Garnet is sucked in air through a hose of 6.35 mm bore into the side of a waterjet's mixing chamber, and a part is needed to join the two, 200 a year. The steel head has a flat, milled as a slot 8 mm wide whose sides stand 0.5 to 0.7 mm high. Measured inwards from this flat, there is an M6 thread 9.5 mm deep, then a 5 mm bore, and a loose carbide insert whose 4.8 mm side hole lies about 10.4 to 12.3 mm in. The part must also stop that insert from turning, and must come out with a spanner when worn; it sees no pressure, only water, grit and the pull of the hose.

A small screwed tube does both jobs, turned from 316 because it is always wet. The inner end is 4.6 mm across and reaches 11.8 mm in from the flat. It enters the insert's 4.8 mm hole by about 1.4 mm on the centre line. The insert is round, so at the sides of the hole, where the tip keys it, about 0.6 mm is left.

The bore is 3.4 mm right through, with no step to catch grit. This leaves a wall of 0.6 mm at the tip and at the neck behind the thread. That is enough without pressure, but it is the first place to wear through, so the nipple is a part to replace. The neck also carries the pull of tightening. At 1 N m that is about 0.8 kN on 7.5 mm², or 110 MPa, and some 130 MPa with the twist, against a yield of about 205 MPa. So the nipple is tightened to 1 N m and no more; the usual 7 N m of a stainless M6 screw would tear it off.

Six millimetres of M6 thread hold it. A flange 7.6 mm across stops on the flat, with two flats 7 mm apart for the spanner. In the 8 mm slot this leaves 0.2 mm on each side; a flange of 8 mm would have no play there and could jam on the slot's sides before it seats. Outside, a 6.3 mm stem slips into the hose, and a 7 mm barb stretches it by 0.65 mm to grip.

CAD program (CadQuery, mm):

```python
"""Abrasive nipple."""

import cadquery as cq

LEAD = 0.5  # lead-in chamfer of bores and spigots
FEED_FLAT = 15.3
FEED_M = 6
NIPPLE_D, NIPPLE_L, NIPPLE_BORE, NIPPLE_FLANGE, NIPPLE_TIP = 6.3, 10, 3.4, 7.6, 4.6  # for the machine's hose, of 6.35 bore; the flange has 0.2 on each side in the head's 8 mm slot
NIPPLE_BARB, NIPPLE_BARB_L, NIPPLE_AF, NIPPLE_FLANGE_T = 7, 4, 7, 2


def half_section(outside, inside=()):
    """Outside and bore of a turned piece, each as (radius, z) from the bottom up."""
    inside = inside or [(0, outside[0][1]), (0, outside[-1][1])]
    return cq.Workplane("XZ").polyline([*outside, *inside[::-1]]).close()


def shaft_line(d, z0, z1, lead=LEAD):
    """A diameter chamfered at both ends; a negative lead gives a bore."""
    return [(d / 2 - lead, z0), (d / 2, z0 + abs(lead)), (d / 2, z1 - abs(lead)), (d / 2 - lead, z1)]


NIPPLE_THREAD, NIPPLE_NECK, NIPPLE_IN_L = 6, 2, FEED_FLAT - 3.5
NIPPLE_OUT = [(NIPPLE_TIP / 2, -NIPPLE_IN_L), (NIPPLE_TIP / 2, -NIPPLE_NECK - NIPPLE_THREAD), *shaft_line(FEED_M, -NIPPLE_NECK - NIPPLE_THREAD, -NIPPLE_NECK, (FEED_M - NIPPLE_TIP) / 2)[1:],
              (NIPPLE_TIP / 2, 0), (NIPPLE_FLANGE / 2, 0), (NIPPLE_FLANGE / 2, NIPPLE_FLANGE_T), (NIPPLE_D / 2, NIPPLE_FLANGE_T),
              (NIPPLE_D / 2, NIPPLE_L - NIPPLE_BARB_L), (NIPPLE_BARB / 2, NIPPLE_L - NIPPLE_BARB_L), (NIPPLE_BARB / 2, NIPPLE_L - NIPPLE_BARB_L + 0.3), (NIPPLE_D / 2 - 0.3, NIPPLE_L)]
NIPPLE_IN = [(NIPPLE_BORE / 2, -NIPPLE_IN_L), (NIPPLE_BORE / 2, NIPPLE_L)]

nipple = half_section(NIPPLE_OUT, NIPPLE_IN).revolve(360, (0, 0), (0, 1))

# spanner flats
flats = (
    cq.Workplane("XY")
    .rarray(NIPPLE_AF + NIPPLE_FLANGE, 1, 2, 1)
    .rect(NIPPLE_FLANGE, 2 * NIPPLE_FLANGE)
    .extrude(NIPPLE_FLANGE_T)
)

result = nipple.cut(flats)
```
